Between the motor and the idler of a small valve actuator, a double gear must bring 1,350 rpm down to 50 rpm at the idler.
- Distances along the shaft start at the rear bush's face; the front bush's face is at 13.2 mm.
- Motor pinion: 10 teeth, module 0.5, profile shift +0.4, 19.75 mm away, toothed from −0.2 to 5.3 mm.
- Idler: 43 teeth, module 0.8, shift −0.4, 21.6 mm away, from 7.5 to 12.5 mm.
- All teeth have a 20 degree pressure angle.
- Shaft: a ground 3.97 mm pin, turning with the gear in both bushes.
- Motor torque: 0.1 N m, 0.15 at stall.
- Greased, in a closed chamber.
- 6,000 a year, at low cost.

The centre distances fix the teeth: 69 at module 0.5 for the motor and 11 at module 0.8 for the idler. That gives 1,350 x 10/69 x 11/43 = 50 rpm.

Cut from one blank, the small gear would need room for the hob to run out beside the large one. Pressing and sintering forms both in one stroke with no gap, and 6,000 a year pays for the tool.

The large wheel is 4.5 mm wide. The small one runs on for 8 mm and covers the whole idler. At 12.5 mm overall, the gear has 0.7 mm of end play between the bushes. Eleven teeth would be undercut, so they are shifted by +0.4, which suits the idler's −0.4; the 69 teeth take −0.4 against the pinion.

The 4 mm bore is ground, so that the gear runs true on its pin, and bonded there. Between bore and tooth root 1.7 mm is left.

The part in CadQuery (millimetres):

```python
"""First cluster gear, built along z.

The rear bush's face is at z = -37.2, and the brief's distances run from there toward -z."""

import math
import cadquery as cq

FAST_M = 0.5
FIRST_TEETH = 69
SPUR_M = 0.8
FIRST_PINION = 11
SHIFT = 0.4
PRESSURE_ANGLE = 20
BACKLASH = 0.06
INNER_PLANE, OUTER_PLANE = (-42, -37.5), (-50, -44)  # z of the large wheel's faces; the small gear's front end is at -50, and the -44 is not used here
PIN_D = 4


def polar(radius, angle):
    return radius * math.cos(math.radians(angle)), radius * math.sin(math.radians(angle))


def flank(module, teeth, shift, backlash):
    """(radius, half the tooth's angle) from root to tip of an involute tooth."""
    alpha, pitch = math.radians(PRESSURE_ANGLE), module * teeth / 2
    base, root, tip = pitch * math.cos(alpha), pitch - module * (1.25 - shift), pitch + module * (1 + shift)
    half = (module * (math.pi / 2 + 2 * shift * math.tan(alpha)) - backlash) / (2 * pitch) + math.tan(alpha) - alpha
    radii = [root] * (root < base) + [max(base, root) + (tip - max(base, root)) * k / 4 for k in range(5)]
    rolls = [math.acos(min(base / r, 1)) for r in radii]
    return [(r, math.degrees(half - math.tan(a) + a)) for r, a in zip(radii, rolls)]


def toothed(module, teeth, shift, zs, backlash=BACKLASH):
    """A spur gear between two heights, with a tooth on +x."""
    side, step = flank(module, teeth, shift, backlash), 360 / teeth
    (root, foot), (tip, crest) = side[0], side[-1]
    wheel = cq.Workplane("XY", origin=(0, 0, zs[0])).moveTo(*polar(root, -foot))
    for k in range(teeth):
        middle = k * step
        rise = [polar(r, middle - a) for r, a in side]
        fall = [polar(r, middle + a) for r, a in reversed(side)]
        if len(side) > 5:
            wheel = wheel.lineTo(*rise[1])
        wheel = (
            wheel.spline(rise[-4:], includeCurrent=True)
            .threePointArc(polar(tip, middle), fall[0])
            .spline(fall[1:5], includeCurrent=True)
        )
        if len(side) > 5:
            wheel = wheel.lineTo(*fall[-1])
        wheel = wheel.threePointArc(polar(root, middle + step / 2), polar(root, middle + step - foot))
    return wheel.close().extrude(zs[1] - zs[0])


pinion = toothed(SPUR_M, FIRST_PINION, SHIFT, (OUTER_PLANE[0], INNER_PLANE[0]))
wheel = toothed(FAST_M, FIRST_TEETH, -SHIFT, INNER_PLANE)
front, rear = OUTER_PLANE[0], INNER_PLANE[1]
hole = cq.Workplane("XY", origin=(0, 0, front)).circle(PIN_D / 2).extrude(rear - front)

result = pinion.union(wheel).cut(hole)
```
